At the foot of its stroke, the lifting arm of a meat-slicing robot lands on a rubber-like buffer. This part holds the buffer on the side of the travelling column. Measure outward from the column plate's face, and down from the buffer's seat.

- Buffer: 20 mm across, M5 stud, 32 mm out from the plate.
- A 6 mm upright guard rod stands on the same level, 6 mm out and 4 mm forward of the buffer's centre.
- The plate has two M6 clearance holes in line with the buffer, 9 and 31 mm down.
- As the column travels, a fixed cover passes underneath. Its top is 30 mm down, and it begins 23 mm out.
- Load: the drive can press the arm down with 1,650 N.
- Needed: 300 a year. Fat and wash water reach it.

The bracket is a short cantilever with threads from two sides, so I mill it from 20 mm stainless bar. The seat reaches 44 mm out, which carries the whole buffer. The foot is 40 mm high, to take both M6 screws.

Below the seat the outline steps back: the foot is only 20 mm deep at the bottom, and the ledge above it clears the fixed cover by about 5 mm. The M6 threads are 13 mm deep, and their drills stop 4 mm short of the foot's outer face.

A full push gives 1,650 x 32 = 53 N m at the plate. Tipping about the lower edge, the upper screw sees about 1.6 kN, which an M6 holds. At the ledge's root the stress is only about 8 MPa. The guard rod is welded on top, so stainless suits both.

The part in build123d (millimetres):

```python
"""Buffer bracket. Takes the arm at the foot of its stroke, and carries the guard rod.

Drawn where it sits in the machine: the column plate's face is x = -309, and outward is +x.
The buffer's seat is z = 268, its centre y = -209, and forward is -y."""

import math
from build123d import *

PITCH = {3: 0.5, 4: 0.7, 5: 0.8, 6: 1.0, 8: 1.25, 10: 1.5}  # ISO metric coarse


def grid(us, vs):
    return [(u, v) for u in us for v in vs]


BEAM_LEFT = -281
SIDE_X = BEAM_LEFT - 28
BUFFER_AT, BUFFER_Z, BUFFER_BRACKET_T = (-277, -209), 268, 20
BUFFER_SCREWS = grid((BUFFER_AT[1],), (237, 259))
UP = (0, 0, 1)
RIGHT = (1, 0, 0)
BACK = (0, 1, 0)


def across(axis, at):
    """The plane across an axis; its sketches use the other two coordinates in their usual order."""
    return {"x": Plane.YZ.offset(at), "y": Plane.XZ.offset(-at), "z": Plane.XY.offset(at)}[axis]


def outline(points):
    """A face from its corners; a third number rounds that corner."""
    path, count = [], len(points)
    for k, point in enumerate(points):
        here, before, after = (Vector(*p[:2]) for p in (point, points[k - 1], points[(k + 1) % count]))
        if len(point) < 3 or not point[2]:
            path.append([here])
            continue
        a, b = (before - here).normalized(), (after - here).normalized()
        half = math.radians(a.get_angle(b)) / 2
        back, rise = point[2] / math.tan(half), point[2] / math.sin(half) - point[2]
        path.append([here + a * back, here + (a + b).normalized() * rise, here + b * back])
    edges = []
    for here, after in zip(path, path[1:] + path[:1]):
        if len(here) == 3:
            edges.append(Edge.make_three_point_arc(*here))
        if (after[0] - here[-1]).length > 1e-6:
            edges.append(Edge.make_line(here[-1], after[0]))
    return Face(Wire(edges))


def ring(centre, d):
    return Face(Wire.make_circle(d / 2, Plane((*centre, 0))))


def plate(axis, span, *shapes, mode=Mode.ADD):
    """Extrudes outlines along an axis, between two coordinates."""
    way = {"x": RIGHT, "y": BACK, "z": UP}[axis]
    faces = [across(axis, span[0]).location * (s if isinstance(s, Face) else outline(s)) for s in shapes]
    extrude(faces, amount=span[1] - span[0], dir=way, mode=mode)


def window(axis, span, *shapes):
    plate(axis, span, *shapes, mode=Mode.SUBTRACT)


def holes(axis, span, d, spots=((0, 0),)):
    window(axis, span, *(ring(spot, d) for spot in spots))


def tapped(axis, span, d, spots=((0, 0),)):
    """Blind threads from the first coordinate to the second, drilled three pitches deeper."""
    holes(axis, span, d, spots)
    holes(axis, (span[1], span[1] + math.copysign(3 * PITCH[d], span[1] - span[0])), round(d - PITCH[d] + 0.01, 1), spots)


y = BUFFER_AT[1]
with BuildPart() as part:
    plate("y", (y - BUFFER_BRACKET_T / 2, y + BUFFER_BRACKET_T / 2), [
        (SIDE_X, 228), (-289, 228, 3), (-289, 241, 3), (-265, 250, 3), (-265, BUFFER_Z, 1), (SIDE_X, BUFFER_Z)])
    tapped("x", (SIDE_X, SIDE_X + 13), 6, BUFFER_SCREWS)
    tapped("z", (BUFFER_Z, BUFFER_Z - 8), 5, [BUFFER_AT])

result = part.part
```
